The draft shield of a balance needs its upper rim: the visible frame that guides the sliding glass roof and hides the tray below it.

Axes: x from the centre plane, y rearward with the pan's axis at y = 22, z up from the tray's underside. The tray is 174 mm wide and runs from y = -54.5 to 132, with a cross rail, 151 mm wide, on to 136.5. It has an opening 145 mm wide from y = -39 to 111.5. It offers four pads at (±83, -20) and (±83, 98), z = 8.5, drilled so that fastening can come from below.

The roof glass is 153 x 174 x 3 mm. Its underside lies at z = 11 and its front edge at y = -44 when shut; it slides 128.5 mm to the rear. A round knob, 18 mm across, stands on it at x = 0, y = -26 when shut, and travels with it. Two side panes, 3 mm thick at x = ±83 and up to z = 3.5, also leave at the rear.

Fully open, the 2 N roof has its middle 35 mm behind its last support. Users may slam it with 10 N. Expect wiping with ethanol, and 3,000 frames a year.

At this volume a moulding pays, and it brings guides, stop and screw bosses with it. I choose ABS with 2.5 mm walls, 17 mm high, with sides that lean inward toward the top.

Under the roof of the frame, 1.7 mm ribs run along both edges of the glass, 0.7 mm clear of it. A cross rib joins them in front and is the stop when the door shuts.

The frame's top lies 0.5 mm above the glass and overlaps its sides. An open door wants to tip: 2 N x 35 / 52 mm lifts its front edge with about 1.35 N, and this overlap holds it down.

The three doors leave through notches at the rear. They are open at the lower rim and have sides at 3 degrees, so the mould forms them without slides.

Four bosses reach down to the pads. Their 1.8 mm holes are blind and take screws from below, so none shows on top.

CAD program (build123d, mm):

```python
"""Top frame. x and y are as in the brief; the tray's underside lies at z = 306."""

from math import radians, tan
from build123d import *

DRAFT = 1
RIB_ROOT = 0.5


def pairs(*points):
    return [(side * x, *rest) for x, *rest in points for side in (-1, 1)]


EDGE_PLAY = 0.7
DOOR_X = 83
POST_TOP, FRAME_TOP, FRAME_WALL = 306, 323, 2.5
FRAME_OUTLINE = (-59.5, 139, 91.5, 91.5, (1.5, 0, 3), (9, 7))
FRAME_OPENING = (-40, 114, 73, 67.5, (0, 0, 0), (5, 5))
FRAME_SCREWS = pairs((DOOR_X, -20), (DOOR_X, 98))
GROOVE_TOP = 310.5
PAD_TOP = 314.5
LID_Z, LID_W, LID_Y = 317, 153, (-44, 130)


def outline(sizes, front=0, side=None, rear=None):
    """A plan outline of four bowed sides with round corners, drawn in by so much at front, side and rear."""
    side, rear = (front if v is None else v for v in (side, rear))
    y0, y1, x0, x1, bows, radii = sizes
    a, b = (x0 - side, y0 + front + bows[0]), (x1 - side, y1 - rear - bows[2])
    corners = [(-a[0], a[1]), a, b, (-b[0], b[1])]
    with BuildSketch() as plan:
        with BuildLine():
            for p, q, bow in zip(corners, corners[1:] + corners[:1], (*bows, bows[1])):
                SagittaArc(p, q, -bow) if bow else Line(p, q)
        make_face()
        fillet(plan.vertices().sort_by(Axis.Y)[:2], max(radii[0] - side, 0.8))
        fillet(plan.vertices().sort_by(Axis.Y)[-2:], max(radii[1] - side, 0.8))
    return plan.face()


def block(x0, x1, y0, y1, z0, z1, angle=DRAFT):
    """A box that narrows from z0 to z1; a negative angle widens it."""
    d = 2 * abs(z1 - z0) * tan(radians(angle))
    ends = [Wire.make_rect(abs(x1 - x0) - less, abs(y1 - y0) - less).moved(Pos((x0 + x1) / 2, (y0 + y1) / 2, z)) for z, less in ((z0, 0), (z1, d))]
    return Solid.make_loft(ends, ruled=True)


def peg(at, d, z0, z1, angle=DRAFT):
    """A round boss or core pin that narrows from z0 to z1; a negative angle widens it."""
    h, plane = abs(z1 - z0), Plane((*at, z0), z_dir=(0, 0, z1 - z0))
    return Solid.make_cone(d / 2, d / 2 - h * tan(radians(angle)), h, plane) if angle else Solid.make_cylinder(d / 2, h, plane)


def tapered(sizes, z0, z1, inset0, inset1):
    return Solid.make_loft([outline(sizes, *inset).outer_wire().moved(Pos(0, 0, z)) for z, inset in ((z0, inset0), (z1, inset1))], ruled=True)


def frame_body(wall=0):
    rows = [(POST_TOP - bool(wall), wall), (POST_TOP + 8.5, wall + 1.2), (FRAME_TOP - wall, 5 + wall / 2)]
    return Solid.make_loft([outline(FRAME_OUTLINE, inset).outer_wire().moved(Pos(0, 0, z)) for z, inset in rows])


def frame_notches():
    """Where the three doors leave the top frame at the rear."""
    notches = [block(-LID_W / 2 - 1.7, LID_W / 2 + 1.7, 128, 145, POST_TOP - 1, FRAME_TOP - FRAME_WALL, 3)]
    return notches + [block(s * DOOR_X - 2.3, s * DOOR_X + 2.3, 128, 145, POST_TOP - 1, GROOVE_TOP + 0.3, 3) for s in (-1, 1)]


def mirrored(half):
    return half + [(-x, *rest) for x, *rest in half[::-1]]


def rounded(corners):
    """A face from corners (x, y), or (x, y, radius) where they are round."""
    with BuildSketch() as plan:
        Polygon(*[c[:2] for c in corners], align=None)
        for x, y, radius in (c for c in corners if len(c) > 2):
            fillet(plan.vertices().sort_by_distance((x, y, 0))[0], radius)
    return plan.face()


under, inner, rib = FRAME_TOP - FRAME_WALL, LID_W / 2 + EDGE_PLAY, 1.7
with BuildPart() as room:  # with the guides and the stop of the top door
    add(frame_body(FRAME_WALL))
    guides = rounded(mirrored([(inner, LID_Y[0]), (inner, 126), (inner + rib, 126), (inner + rib, LID_Y[0] - rib, rib)]))
    extrude(guides.moved(Pos(0, 0, under + 0.5)), under - LID_Z, dir=(0, 0, -1), taper=0.5, mode=Mode.SUBTRACT)
    fillet(room.edges(Select.NEW), RIB_ROOT)
    fillet(room.faces().sort_by(Axis.Z)[-1].outer_wire().edges(), 1.2)
with BuildPart() as frame:
    add(frame_body())
    fillet(frame.faces().sort_by(Axis.Z)[-1].edges(), 1.5)
    add(room.part, mode=Mode.SUBTRACT)
    add([peg(at, 5.6, under + 0.2, PAD_TOP) for at in FRAME_SCREWS])
    add([peg(at, 1.8, PAD_TOP, under, 0.5) for at in FRAME_SCREWS] + frame_notches(), mode=Mode.SUBTRACT)
    add(tapered(FRAME_OPENING, under - 1, FRAME_TOP, (0.1,), (0,)), mode=Mode.SUBTRACT)
    fillet(frame.faces().sort_by(Axis.Z)[-1].inner_wires()[0].edges(), 1)

result = frame.part
```
